Under the deck of a harvest platform a cable reel for a drone's tether hangs from the end of a 40 x 40 mm arm. Taking the top of the arm's end face as datum, the reel's axis is 180 mm to the rear and 170 mm down, its round foot is 90 mm across with two M8 bolts 60 mm apart on a level line, and its 220 mm drum lies on the inboard side; a 10 mm thick lug for the tether's fairlead is welded on level, 55 mm down, from 50 mm ahead of the arm's middle to 15 mm behind it. Reel and tether weigh about 5 kg, the drone can pull with 100 N up to 60 mm inboard of the foot, and 120 are needed a year.

The arm's end, the reel's foot and the lug's edge all lie in one upright plane, so one flat plate joins them without a bend. It is 6 mm S235, laser-cut and welded over the arm's end.

The drone's pull gives 100 N x 60 mm = 6 N m across the plate. Just behind the arm the plate is 117 mm deep, a modulus of about 700 mm³, so the stress is below 10 MPa. The 6 mm also leaves an M8 x 16 bolt 10 mm of thread in the reel's foot.

The outline runs as a slanting band from arm to reel. Its front edge reaches 40 mm ahead of the arm's middle, which gives the lug a 55 mm long seat. The top edge stays 4 mm below the arm's top and leaves a ledge for the weld. Corners have 15 mm radii, and the two 9 mm holes give the M8 bolts some play.

CAD program (FreeCAD, mm):

```python
"""Reel plate. The origin is the top of the arm's end; x points to the rear and y up."""

import math
import FreeCAD as App
import Part
from FreeCAD import Vector

SQ40 = (40, 40, 4)
LUG_DROP = 55
LUG_LAP = 50
REEL_BACK, REEL_DROP, REEL_PLATE_T, REEL_BOLTS = 180, 170, 6, 60  # the reel's axis from the origin, the plate's thickness, the distance between the bolts
REEL_HUB_D = 90


def sin(degrees):
    return math.sin(math.radians(degrees))


def cos(degrees):
    return math.cos(math.radians(degrees))


def circle_of(d, count, start=0):
    """A bolt circle."""
    return [(d / 2 * cos(start + 360 * k / count), d / 2 * sin(start + 360 * k / count)) for k in range(count)]


def holes(places, d, depth):
    """Equal holes."""
    return Part.makeCompound([Part.makeCylinder(d / 2, depth, Vector(x, y, 0)) for x, y in places])


r, front = REEL_HUB_D / 2, 10 - LUG_LAP
points = [(front, -4), (front, -LUG_DROP - 25), (REEL_BACK - r / 2, -REEL_DROP - r), (REEL_BACK + r, -REEL_DROP - r), (REEL_BACK + r, r / 2 - REEL_DROP), (SQ40[0], -4)]
outline = Part.makePolygon([Vector(x, y, 0) for x, y in points + points[:1]])
plate = Part.Face(outline).extrude(Vector(0, 0, REEL_PLATE_T))
plate = plate.makeFillet(15, [e for e in plate.Edges if e.BoundBox.ZLength > REEL_PLATE_T / 2])
plate = plate.cut(holes(circle_of(REEL_BOLTS, 2), 9, REEL_PLATE_T).translated(Vector(REEL_BACK, -REEL_DROP, 0)))

result = plate
Part.show(result)
```
